Inside a robot's wrist joint, a thin cable tube turns with the output and carries an encoder ring at its far end. This part holds the tube's near end. Heights count from the output flange's coupling face, inward.

- Output flange: recess Ø36.4 × 3 mm deep, then a bore of Ø18. Three M3 threads on Ø28. Neither the hub nor its screws may stand out of the coupling face.
- Motor shaft: begins at 6 mm, bore Ø13, turns at up to 3,030 rpm and must not be touched.
- Cable tube: end Ø10 × 10.7 mm, with a Ø12 shoulder that must rest at 13.8 mm. This height sets the encoder's 0.5 mm air gap.
- A rubber cable bush grips a hole of Ø8 in a 1.6 mm wall. Its two rims are Ø9.4 × 1 mm. The outer one may stand out of the coupling face, as the next link is open there.
- Load: only the twist of four thin wires, and the drag of a small ball bearing that carries the tube's far end in the motor shaft.
- 3,000 a year, three in each arm.

Accuracy along the axis matters more here than strength, since the encoder's gap depends on it. The hub is one piece turned from 6061-T6 bar. Its sleeve ends 13.8 mm from the coupling face, and the tube's shoulder stands on that metal edge. The soft cable bush has no say in the gap.

A disc of Ø36 × 2.8 mm lies in the flange's recess and stays 0.2 mm below the coupling face. Three M3 screws are countersunk into it for the same reason. A boss of Ø17.96 centres the hub in the flange and stops 0.5 mm short of the spinning shaft.

From there the sleeve narrows to Ø12.2, which leaves 0.4 mm all round inside the shaft. Its Ø10.04 bore takes the tube with room for glue. Only wire twist and the bearing's drag load it, so a wall of about 1.1 mm is enough. At the bottom, a 1.6 mm floor with an Ø8 hole fits the bush, and the bore above clears the bush's rim.

The model, in CadQuery:

```python
"""Small tube hub. z runs inward, and the flange's coupling face lies at z = -12."""

import cadquery as cq

gap = 7
disc_screw = 3
# rotor shaft, bearings and seals
nose_r, shaft_bore_r = 8, 6.5
# rear end
journal_r, disc_r, disc_screw_r = 5, 18, 14
RECESS = 5  # of a port, which centres the flange
SLIP = 0.02  # off the radius of a pilot
NOSE_Z = -1.5  # back of the lip seal in the output flange
SEAL_W = 4
TUBE_SOCKET = 12  # depth of the hub's bore above its floor
BOARD_T = 1.6
BUSH_D = 8
DISC_T = 3
face_z = -gap - RECESS
CLEAR = {3: 3.4}
EDGE = 0.3  # chamfer of the turned corners

face, back, step, sleeve = face_z + 0.2, face_z + DISC_T, NOSE_Z - SEAL_W - 1, shaft_bore_r - 0.4
floor = face + BOARD_T
top = floor + TUBE_SOCKET
pilot_r = nose_r + 1 - SLIP
bore_r = journal_r + SLIP

# Half section of the turned shape
hub = (
    cq.Workplane("XZ")
    .polyline([
        (BUSH_D / 2, face), (disc_r, face), (disc_r, back), (pilot_r, back),
        (pilot_r, step - EDGE), (pilot_r - EDGE, step), (sleeve, step),
        (sleeve, top - EDGE), (sleeve - EDGE, top),
        (bore_r + EDGE, top), (bore_r, top - EDGE),
        (bore_r, floor), (BUSH_D / 2, floor),
    ])
    .close()
    .revolve(360, (0, 0), (0, 1))
)

# Countersunk clearance holes for ISO 10642
result = (
    hub.faces("<Z").workplane(origin=(0, 0, face))
    .polarArray(disc_screw_r, 0, 360, 3)
    .cskHole(CLEAR[disc_screw], 2 * 1.12 * disc_screw, 90, depth=DISC_T)
)
```
